The output bearing of a robot joint must be clamped in its case and kept clean. One ring should do both. Depths are from the underside of the turning output flange, which is 76 mm across.

- Bearing: 76 mm outside; its front face is 6.5 mm deep. Press only on its outer ring, which is 68 mm inside.
- The case's face lies 7.7 mm deep and is 90 mm across. It must not be touched, or the bearing stays loose.
- Eight M3 socket screws on an 83 mm circle pass through into the housing. Their heads, 3 mm high, must stay below the flange's underside and be reachable past its edge.
- Shaft seal: 64 × 72 × 4 mm, running on a 64 mm part of the flange.
- Keep 1 mm clear of the flange.
- Dust, splashed drinks, gear grease inside.
- 450 a year.

Clamp and seal holder share one axis, so I turn the ring from thick 6061-T6 tube and drill its eight holes.

A 90 mm flange, 4 mm thick, takes the screws. Its underside stops 7.5 mm deep, 0.2 mm above the case, so the screws' whole force goes into the bearing. An inner lip with a 70.6 mm bore rests on the bearing's face, clear of the inner ring. A 1 mm deep skirt, bored to 76.04 mm, fits over the bearing and centres the seal on it.

On top, a collar 76 mm outside holds the seal in a 72 mm bore, 4 mm deep. The same lip, 1.5 mm thick, is the seal's floor. The collar ends 1 mm below the turning flange. The screws stand outside it on a face 3.5 mm deep, so their heads end 0.5 mm below the flange's underside and a key reaches them past its edge.

CAD program (OpenSCAD, mm):

```openscad
// Large seal ring.

$fn = 192;

SEAM = 1;  // running gap between two links
SLIP = 0.04;  // on the diameter of a spigot
NIP = 0.2;  // a clamping ring stands this far off its seat, so that its screws squeeze the bearing

rim = 76;
ring_n = 8;
ring_pcd = 83;
head = 90;
main = [60, 76, 8];  // bore, outside, width
main_deep = 6.5;
main_lip = 2.5;
seal = [64, 72, 4];  // bore, outside, width
ring_thick = 3;
ring_z = -main_deep + ring_thick;
head_z = -main_deep - 1 - NIP;
clear = 3.4;  // clearance hole for M3
eps = 0.01;

lip = main[1] - 2 * main_lip - 0.4;
seat = -SEAM - seal[2];
under = head_z + NIP;

// Half section from (diameter, z) corners. A third number chamfers the corner.
corners = [
    [seal[1], -SEAM, 0.3],
    [rim, -SEAM, 0.3],
    [rim, ring_z],
    [head, ring_z, 0.3],
    [head, under, 0.3],
    [main[1] + SLIP, under, 0.3],
    [main[1] + SLIP, -main_deep],
    [lip, -main_deep],
    [lip, seat],
    [seal[1], seat]
];

function point(c) = [c[0] / 2, c[1]];
function toward(p, q, size) = p + size * (q - p) / norm(q - p);

module section(corners) {
    n = len(corners);
    polygon([
        for (i = [0 : n - 1])
            let (
                c = corners[i],
                p = point(c),
                before = point(corners[(i + n - 1) % n]),
                after = point(corners[(i + 1) % n])
            )
            each len(c) == 3
                ? [toward(p, before, c[2]), toward(p, after, c[2])]
                : [p]
    ]);
}

module ring_screws() {
    for (k = [0 : ring_n - 1])
        rotate([0, 0, (180 + 360 * k) / ring_n])
            translate([ring_pcd / 2, 0, under - eps])
                cylinder(d = clear, h = ring_z - under + 2 * eps);
}

difference() {
    rotate_extrude() section(corners);
    ring_screws();
}
```
